One length of the bed of a robot's floor track; five stand in a row at 1,196.95 mm pitch, 1,500 a year. Datum: its middle, at floor level, X along the track.

- Feet: top faces at Z 25, M20 threads at X ±500, Y ±405.
- Rails: two, 75.3 wide and 37.2 high, underside at Z 272, outer edges at Y ±380, with M12 screws every 119.7 mm (one at X 70.2) at Y ±324. Rollers 24 mm wide also run under their outer edges.
- Rack: back at Y 256.3, underside at Z 272, M8 screws at the same X and Y 245.
- Rails and rack cross the joints between lengths and must stay in line.
- End stop: a 76 mm square block at X 468 or −468, Y −215, underside at Z 268, four M16 screws on a 40 mm square, pushed outward at Z 328 with 39 kN.
- A roller presses down with up to 11 kN; in a crash one pushes a rail's outer edge inward with 28 kN.
- Wet dust and spatter; moved by crane.

At this number a sand casting in ductile iron gives feet, pads and ribs in one piece, with no welding to straighten. It is a box open below: 14 mm walls, an 18 mm deck and a cross rib. With 11 kN midway between the lugs, one side wall alone sees 11,000 × 1,000 / 4 over 131,000 mm³, about 21 MPa.

Two large ovals in the deck open the core; small holes drain it, and four 35 mm holes, at X ±370, take crane hooks. All four must be used: the two at Y 125 lie nearly 120 mm to one side of the centre of gravity, and on them alone the beam would hang tipped by some 60°. With the two at Y −235 as well, and four equal slings of 1 m, it hangs within 4° of level. The lugs stand 110 mm high, hollow under 28 mm tops.

Rail and rack seats are milled at one height, each with a 6 mm ledge that keeps the lengths in line; those inside the rails also take the 28 kN. The rail pads stop 30 mm short of the rails' outer edges, which leaves the rollers their room below. Both ends have the stop's seat, so any beam can be the last; a shoulder there takes the 39 kN.

The model, in CadQuery:

```python
"""Bed beam."""

import math
import cadquery as cq

PITCH = {3: 0.5, 4: 0.7, 5: 0.8, 6: 1, 8: 1.25, 10: 1.5, 12: 1.75, 16: 2, 20: 2.5}  # ISO 261
CLEAR = {3: 3.4, 4: 4.5, 5: 5.5, 6: 6.6, 8: 9, 10: 11, 12: 13.5, 16: 17.5, 20: 22}  # ISO 273


def grid(x_pitch, y_pitch, x_count=2, y_count=2):
    return [((i - (x_count - 1) / 2) * x_pitch, (k - (y_count - 1) / 2) * y_pitch) for k in range(y_count) for i in range(x_count)]


STOCK = 3
DRAFT = 1.5
BEAM_BREAK = 1  # chamfers under the bed's beams
RACK_MODULE, RACK_TEETH = 3, 127
RACK_PITCH = math.pi * RACK_MODULE
BEAM_LENGTH = RACK_TEETH * RACK_PITCH
BEAM_GAP = 4
BEAM_HALF = 350
BEAM_WALL = 14
BEAM_DECK = 262
SEAT_Z = 272
FOOT_T = 25
LUG_X, LUG_Y, LUG_TOP = 500, 405, 135
OVAL, OVAL_X, OVAL_Y, HOOK_D = (340, 280), 215, -55, 35
HOOK_HOLES = [(x, y) for x in (-370, 370) for y in (-235, 125)]  # on both sides of the centre of gravity; the beam is lifted by all four
RAIL_W = 75.3
GAUGE = 380
RAIL_SHIFT = 130
RACK_W = 31.3
RACK_Y = 228
LEDGE_W, LEDGE_H = 12, 6  # rails and racks lie against milled ledges, and lap the joints of the beams
RAIL_SCREW_Y, RACK_SCREW_Y = GAUGE - 56, RACK_Y + 17
BEAM_BOLTS = grid(2 * LUG_X, 2 * LUG_Y)
STOP_X, STOP_Y, STOP_Z, STOP_BAR = 468, -215, 268, 76.2


def slab(length, width, z0, z1, corner, taper):
    outline = cq.Sketch().rect(length, width).vertices().fillet(corner)
    return cq.Workplane("XY", origin=(0, 0, z0)).placeSketch(outline).extrude(z1 - z0, taper=taper)


def rods(d, z0, z1, points):
    return cq.Workplane("XY", origin=(0, 0, z0)).pushPoints(points).circle(d / 2).extrude(z1 - z0)


def skim(x, y, z, length, width, high):
    """The metal above a pad that is milled flat right across."""
    return cq.Workplane("XY", origin=(x, y, z)).box(length, width, high, centered=(True, True, False))


def tapped(z, points, size, depth):
    """Blind tapped holes, down from that height."""
    pitch = PITCH[size]
    core, deep = round(size - pitch + 0.01, 1), depth + 2 * pitch
    hole = (
        cq.Workplane("XZ")
        .polyline([(0, 0), (size / 2, 0), (size / 2, -depth), (core / 2, -depth), (core / 2, -deep), (0, -deep - 0.3 * core)])
        .close()
        .revolve(360, (0, 0), (0, 1))
        .val()
    )
    return cq.Workplane("XY", origin=(0, 0, z)).pushPoints(points).eachpoint(lambda place: hole.moved(place), True)


BEAM_SEATS = [(RAIL_W - GAUGE, -1, 46), (GAUGE - RAIL_W, 1, 46), (RACK_Y - RACK_MODULE + RACK_W, -1, 28)]
BEAM_DRAINS = [(x, y) for x in (-420, -140, 140, 420) for y in (-270, 160)]

length, low = BEAM_LENGTH - BEAM_GAP, FOOT_T - STOCK

beam = slab(length, 2 * BEAM_HALF + 14, low, BEAM_DECK, 14, 1).faces(">Z").edges().fillet(3)
beam = beam.union(slab(length - 4, 2 * BEAM_HALF + 50, low, low + 34, 20, 12))  # bottom flange

# lugs for the bolts
lug = slab(130, 130, low, LUG_TOP + STOCK, 56, 9).faces(">Z").edges().fillet(8)
for x, y in grid(2 * LUG_X, 2 * LUG_Y - 30):
    beam = beam.union(lug.translate((x, y, 0)))

for y, side, width in BEAM_SEATS:
    seat = slab(length - 40, width + 6, BEAM_DECK - 2, SEAT_Z + STOCK, 4, 3)
    ledge = slab(length - 36, LEDGE_W + STOCK, BEAM_DECK - 2, SEAT_Z + LEDGE_H, 4, 3)
    beam = beam.union(seat.translate((0, y + side * (width / 2 - 3), 0)))
    beam = beam.union(ledge.translate((0, y - side * (LEDGE_W - STOCK) / 2, 0)))

stop = slab(STOP_BAR + 40, STOP_BAR + 10, BEAM_DECK - 2, SEAT_Z + STOCK, 8, 3)
for side in (1, -1):
    beam = beam.union(stop.translate((side * (STOP_X + 14), STOP_Y, 0)))

# Two bays with a rib between them, open below and through the deck, and the hollows of the lugs.
bay = slab(length / 2 - 1.5 * BEAM_WALL, 2 * BEAM_HALF + 14 - 2 * BEAM_WALL, low - 1, BEAM_DECK - 18, 36, DRAFT)
bay = bay.faces(">Z").edges().fillet(24)
for x, y in grid(length / 2 - BEAM_WALL / 2, 0, 2, 1):
    beam = beam.cut(bay.translate((x, y, 0)))
oval = slab(*OVAL, 0, 22, 125, 4).rotate((0, 0, 0), (1, 0, 0), 180)
for x in (-OVAL_X, OVAL_X):
    beam = beam.cut(oval.translate((x, OVAL_Y, BEAM_DECK)))
beam = beam.cut(rods(HOOK_D, BEAM_DECK - 22, BEAM_DECK, HOOK_HOLES))
hollow = cq.Workplane(obj=cq.Solid.makeCone(76 / 2, 54 / 2, LUG_TOP - 28 - (low - 1)))
for x, y in grid(2 * LUG_X, 2 * LUG_Y - 20):
    beam = beam.cut(hollow.translate((x, y, low - 1)))

beam = beam.cut(rods(6.6, BEAM_DECK - 20, BEAM_DECK, BEAM_DRAINS))

# milled faces
beam = beam.cut(skim(0, 0, low - 1, BEAM_LENGTH, 2 * LUG_Y + 110, STOCK + 1))
for side in (1, -1):
    beam = beam.cut(skim(side * (STOP_X - 4), STOP_Y, STOP_Z, STOP_BAR + 8, STOP_BAR + 14, SEAT_Z + STOCK + 1 - STOP_Z))
for y, side, width in BEAM_SEATS:
    beam = beam.cut(skim(0, y + side * (width / 2 + 1), SEAT_Z, BEAM_LENGTH, width + 2, LEDGE_H + 1))
beam = beam.cut(rods(44, LUG_TOP, LUG_TOP + STOCK + 1, BEAM_BOLTS))

# bolt holes, and the stops' threads through the deck
beam = beam.cut(rods(CLEAR[20], LUG_TOP - 30, LUG_TOP, BEAM_BOLTS))
stop_points = [(side * STOP_X + x, STOP_Y + y) for side in (1, -1) for x, y in grid(40, 40)]
beam = beam.cut(rods(16, STOP_Z - 26 - 2.2 * PITCH[16], STOP_Z, stop_points))

# A rail's or rack's screws as they fall on one beam: the last of each length goes into the next beam.
screw_x = [(RAIL_SHIFT + x + BEAM_LENGTH / 2) % BEAM_LENGTH - BEAM_LENGTH / 2 for x, _ in grid(BEAM_LENGTH / 10, 0, 10, 1)]
rail_points = [(x, y) for y in (-RAIL_SCREW_Y, RAIL_SCREW_Y) for x in screw_x]
rack_points = [(x, RACK_SCREW_Y) for x in screw_x]
beam = beam.cut(tapped(SEAT_Z, rail_points, 12, 40 - 25 + 2.2 * PITCH[12]))
beam = beam.cut(tapped(SEAT_Z, rack_points, 8, 40 - 22 + 2.2 * PITCH[8]))

result = beam.faces("<Z").edges().chamfer(BEAM_BREAK)
```
